This wheel drives the rotor shaft of a small drone and also holds that shaft against the rotor's lift. Heights are from the flange of the shaft's nearer bush.
- The pinion is brass, with 11 teeth, module 0.3, 20°, profile shift +0.3. It lies between 0.9 and 4.4 mm, at 11.13 mm from the shaft.
- The shaft has a knurled seat 2.04 mm across, from 0.4 to 4.9 mm, under a head 3 mm across.
- Lift of up to 0.93 N pulls the wheel against the bush's flange, 5 mm across, while it turns.
- Torque is up to 11.5 mN m, at 7,200 rpm.
- Light grease, no other care.
- Required: 400,000 a year.

The centre distance leaves room for 63 teeth: 2 × 11.1 / 0.3 - 11. Acetal suits a wheel that both meshes with brass and rubs on a bronze flange, and moulding gives the teeth without cutting. Their load is 11.5 / 9.45 = 1.2 N on a face 2.2 mm wide. The profile shift of -0.3 answers the pinion's.

The hub is 4.6 mm across and 4.8 mm long. One end runs on the bush's flange, and the other meets the shaft's head. The bore is 1.96 mm, so the knurl bites with 0.08 mm of interference along nearly the whole hub. A chamfer starts it.

Between hub and rim the web is thinned to 1.1 mm from both sides and has four 3.2 mm holes. Both save mass. The thinning also keeps the wall near that of the rim, which helps the wheel to stay round as it cools. The holes work against this, as the rim shrinks unevenly beside them, so roundness is to be measured on the first mouldings.

CAD program (FreeCAD, mm):

```python
"""Main gear. z = 0 lies 1.9 mm above the bush's flange."""

import math
import FreeCAD as App
import Part
from FreeCAD import Vector

MODULE = 0.3
GEAR_TEETH = 63
SHIFT = 0.3
BACKLASH = 0.04
GEAR_Z, GEAR_WIDE, GEAR_RIM, GEAR_HUB = -0.4, 2.2, 15.4, (4.6, -1.8, 3.0)  # hub: diameter, from, to
SHAFT = 2.0
SHAFT_SEAT = SHAFT + 0.04
GRIP = 0.04  # of a press fit in plastic


def tan(degrees):
    return math.tan(math.radians(degrees))


def polar(radius, degrees, z=0):
    return Vector(radius * math.cos(math.radians(degrees)), radius * math.sin(math.radians(degrees)), z)


def bore(place, d, z0, z1):
    """Cylinder without draft, for the web's recesses and the hub."""
    return Part.makeCylinder(d / 2, z1 - z0, Vector(place.x, place.y, z0))


def lead_in(d, mouth, size=0.3):
    """Chamfer at the mouth of a hole that runs down from mouth."""
    return Part.makeCone(d / 2 + size, d / 2 - 0.1, size + 0.1, Vector(0, 0, mouth), Vector(0, 0, -1))


def spur(teeth, shift, z):
    """The outline of an involute wheel, with a tooth on +x."""
    pitch = MODULE * teeth / 2
    base, tip, root = pitch * math.cos(math.radians(20)), pitch + MODULE * (1 + shift), pitch - MODULE * (1.25 - shift)

    def involute(r):
        return math.sqrt(max(r * r / base / base - 1, 0)) - math.acos(min(base / r, 1))

    def half(r):
        return math.degrees((MODULE * (math.pi / 2 + 2 * shift * tan(20)) - BACKLASH) / (2 * pitch) + involute(pitch) - involute(r))

    start = max(base, root)
    radii, edges = (start, (start + tip) / 2, tip), []
    for k in range(teeth):
        middle, step = 360 * k / teeth, 360 / teeth
        rising = [polar(r, middle - half(r), z) for r in radii]
        falling = [polar(r, middle + half(r), z) for r in radii]
        edges += [
            Part.Arc(*rising).toShape(),
            Part.LineSegment(rising[-1], falling[-1]).toShape(),
            Part.Arc(*falling[::-1]).toShape(),
        ]
        gap = [
            falling[0],
            polar(root, middle + half(root), z),
            polar(root, middle + step - half(root), z),
            polar(start, middle + step - half(start), z),
        ]
        edges += [Part.LineSegment(a, b).toShape() for a, b in zip(gap, gap[1:]) if a.distanceToPoint(b) > 1e-6]
    return Part.Face(Part.Wire(edges))


def make_main_gear():
    hub, low, high = GEAR_HUB
    centre = Vector(0, 0, 0)
    gear = spur(GEAR_TEETH, -SHIFT, GEAR_Z).extrude(Vector(0, 0, GEAR_WIDE))
    gear = gear.cut(bore(centre, GEAR_RIM, GEAR_Z, GEAR_Z + 0.55))
    gear = gear.cut(bore(centre, GEAR_RIM, GEAR_Z + GEAR_WIDE - 0.55, high))
    gear = gear.fuse(bore(centre, hub, low, high)).removeSplitter()
    for k in range(4):
        gear = gear.cut(bore(polar(5, 45 + 90 * k), 2 * 1.6, low, high))
    gear = gear.cut(bore(centre, SHAFT_SEAT - 2 * GRIP, low - 1, high + 1))
    return gear.cut(lead_in(SHAFT, high, 0.2))


result = make_main_gear()
Part.show(result)
```
